On an outdoor flowmeter, each of two screwed covers needs a small clamp that stops it from unscrewing, and that swings out of the way without being taken off; that makes 6,000 a year. It stands on a flat housing lug about 8.8 mm wide with an M4 tapped hole, and from that hole's axis and the lug's face, the lug ends 5.9 mm outward, the cover's rim begins 9 mm inward with its top 6 mm up, and the cover's wall rises from the rim at 11.5 mm. It sees rain, air of -20 to +50 °C and the pull of its own screw, but no load from the line.

A nose over the rim and a heel behind the screw make this a small strap clamp. The nose's underside is 6 mm up, level with the rim. The base is relieved by 0.5 mm except behind the screw, so heel and nose share the pull.

The nose ends in an 11 mm arc about the screw. It covers 2 mm of the rim and keeps 0.5 mm from the cover's wall all the way round its swing. The back reaches only 7 mm, so with the lock turned round the rim passes with 2 mm to spare.

The plate is 4 mm thick, on a 12 mm column. A recess 2.7 mm deep takes the lock washer and the bottom of the screw head.

I chose 316L because the lock stands bare in the rain. At 6,000 a year, metal injection moulding forms the arc, recess and heel in one shot, where milling would need the piece turned over.

The model, in build123d:

```python
"""Cover lock. Its nose clamps the brim of a cover, and swings clear when the screw is eased."""

from math import radians, tan
from build123d import *

SLOPE = tan(radians(1.2))  # draft of the column and the recess; the screw hole has half of it
HEEL_H = 0.5
BRIM_H = 6
LOCK_R = 7
LOCK_H = 10
LOCK_NOSE = 11
LOCK_SINK = 2.7
UP = (Align.CENTER, Align.CENTER, Align.MIN)
CUT = Mode.SUBTRACT


def outline(points):
    """A flat face through the points, with the corners rounded that name a radius."""
    with BuildSketch() as sketch:
        Polygon(*[p[:2] for p in points], align=None)
        for u, v, radius in (p for p in points if len(p) == 3):
            fillet(sketch.vertices().sort_by_distance((u, v, 0))[0], radius)
    return sketch.face()


def revolved(profile):
    with BuildPart() as body:
        revolve(Plane.XZ * outline(profile), Axis.Z)
    return body.part


def drafted(radius, z, height, slope=SLOPE):
    """A cone that narrows away from z, upward or downward."""
    return revolved([(0, z), (radius, z), (radius - slope * abs(height), z + height), (0, z + height)])


with BuildPart() as lock:
    with BuildSketch(Plane.XY.offset(BRIM_H)):
        with Locations((-LOCK_NOSE / 2, 0)):
            SlotCenterToCenter(LOCK_NOSE, 2 * LOCK_R)
        Circle(LOCK_NOSE, mode=Mode.INTERSECT)
    extrude(amount=LOCK_H - BRIM_H, taper=0.5)
    add(drafted(LOCK_R - 1, BRIM_H, -BRIM_H))
    add([drafted(2.35, LOCK_H, -LOCK_H, SLOPE / 2), drafted(4, LOCK_H, -LOCK_SINK)], mode=CUT)
    with Locations((3 - LOCK_R, 0)):  # it stands on a heel behind the screw
        Box(2 * LOCK_R, 2 * LOCK_R, HEEL_H, align=UP, mode=CUT)

result = lock.part
```
